This part links the fork bars of a stacker's carriage to its left-hand mast rollers. Measure x aft from the forks' faces and z up from their top.

- Join two bars whose rear faces span z = 125 to 212 and 419 to 506. The faces lie at x = 80 at z = 0 and lean back 1°.
- Hold two roller axles at x = 180, z = 0 and 320, on the outer face. Their 24.9 mm spigots are 16 mm long and are welded from both sides. Each roller pushes with up to 19 kN fore and aft.
- Join the end of a chain bar at x = 138 to 204, z = 140 to 160.
- Stay ahead of a mast cross bar at x = 220 and above z = −45.
- At full lift the mast's head plate has its underside at z = 398. A slot in it, 31 mm wide, ends at x = 176. Pass the slot, but stop on the plate after 30 mm of over-travel.
- 200 a year.

The main forces run parallel to the plate, so I use one flat piece of 20 mm S355, cut by laser and welded to the bars.

The front edge is cut at the bars' 1° lean and sets the forks' rake. Below the bars a leg 84 mm wide runs down to the lower roller. There 19 kN × 130 mm gives 2.5 kN m, or 105 MPa. The rear edge stays 6 mm ahead of the cross bar.

At the top the plate narrows to a neck ending at x = 172, which passes through the head plate's slot. Behind it a shoulder at z = 368 meets the head plate after exactly 30 mm of over-travel.

The axle spigots are 16 mm long and the plate is 20 mm thick. Each hole is therefore countersunk 4 mm from the inner face, so the weld can reach the spigot's end.

The model, in build123d:

```python
"""Cheek near. x runs aft from 100 mm behind the forks' faces, y up from the forks' top, and z outward from the plate's inner face."""

from functools import cache
from build123d import *

RAIL_X, RAIL_W, RAIL_H, RAIL_T = 80, 110, 50, 16  # mast channel: its middle, depth, flange and wall
RAIL_REAR = RAIL_X + RAIL_W / 2
INNER_Y = 280
INNER_LENGTH = 1845
MAST_FOOT = 30
STROKE, RAM_OUT = 1422, 730  # the rams' stroke, and how far they stand out
FORK_FACE = -100
FORK_DOWN = 55
FORK_T = 40
RAKE = 1
FORK_Z = FORK_DOWN + 2 * RAM_OUT
INNER_FOOT = MAST_FOOT + RAM_OUT
INNER_TOP = INNER_FOOT + INNER_LENGTH
UP = (0, 0, 1)
DOWN = (0, 0, -1)


def on(origin, z=UP, x=None):
    return Location(Plane(origin, x_dir=x, z_dir=z))


def point(place, x, y, z):
    return (place * Pos(x, y, z)).position


def outline(points, plane=Plane.XY):
    """A closed outline through (x, y) or (x, y, corner radius)."""
    area = sum(a[0] * b[1] - a[1] * b[0] for a, b in zip(points, [*points[1:], points[0]]))
    with BuildSketch(plane) as sketch:
        Polygon(*[p[:2] for p in (points if area > 0 else points[::-1])], align=None)
        for x, y, radius in [p for p in points if len(p) > 2]:
            fillet(sketch.vertices().sort_by_distance((x, y, 0))[0], radius)
    return sketch.sketch


STUB_SPIGOT = 25
CROSS_BAR = (15, 100, 2 * (INNER_Y - RAIL_H))  # between the tips of the rails' rear flanges
CHEEK_T = 20
CHEEK_NECK = 72
RAKED = Pos(FORK_FACE, 0, 0) * Rot(0, RAKE, 0) * Pos(-FORK_FACE, 0, 0)  # the cheeks' front edges set the bars at this angle
BAR_LOW = 112
BAR_SPAN = 407
BAR_T = 40
LIP_H = 13
BAR_TOP, BAR_X = BAR_LOW + BAR_SPAN, FORK_FACE + FORK_T
BAR_REAR = BAR_X + BAR_T
CARRIAGE_ROLLERS = (0, 320)
OVER_TRAVEL = 30  # beyond full lift, for the chains' setting; the cheeks' shoulders then stop on the head plate, with the rollers 9 clear
CHEEK_STOP = INNER_TOP - FORK_Z - (STROKE - RAM_OUT) - OVER_TRAVEL
STUB_SINK = STUB_SPIGOT + 2 * (CHEEK_T - RAIL_T)


def cheek(back):
    """Welded to the rear faces of both bars, all but the lowest 5 mm of the lower one. back: its inner face, which is countersunk for the stubs' welds."""
    raked = lambda x, z: tuple(point(RAKED, x, 0, z))[::2]
    low, high, foot = BAR_LOW + LIP_H + 5, BAR_TOP - LIP_H, CARRIAGE_ROLLERS[0] - 36
    rear = RAIL_REAR - CROSS_BAR[0] - 6
    with BuildPart() as part:
        extrude(outline([raked(BAR_REAR, low), (30, low, 20), (30, foot, 25), (rear, foot, 25), (rear, CHEEK_STOP, 6), (CHEEK_NECK, CHEEK_STOP, 5), (*raked(BAR_REAR + 25, high), 10), raked(BAR_REAR, high)]), CHEEK_T)
        with Locations(*[on((RAIL_X, z, back), UP if back else DOWN) for z in CARRIAGE_ROLLERS]):
            CounterSinkHole(STUB_SPIGOT / 2, STUB_SINK / 2, CHEEK_T + 1, 90)
    return part.part


@cache
def make_cheek_near():
    return cheek(0)


result = make_cheek_near()
```
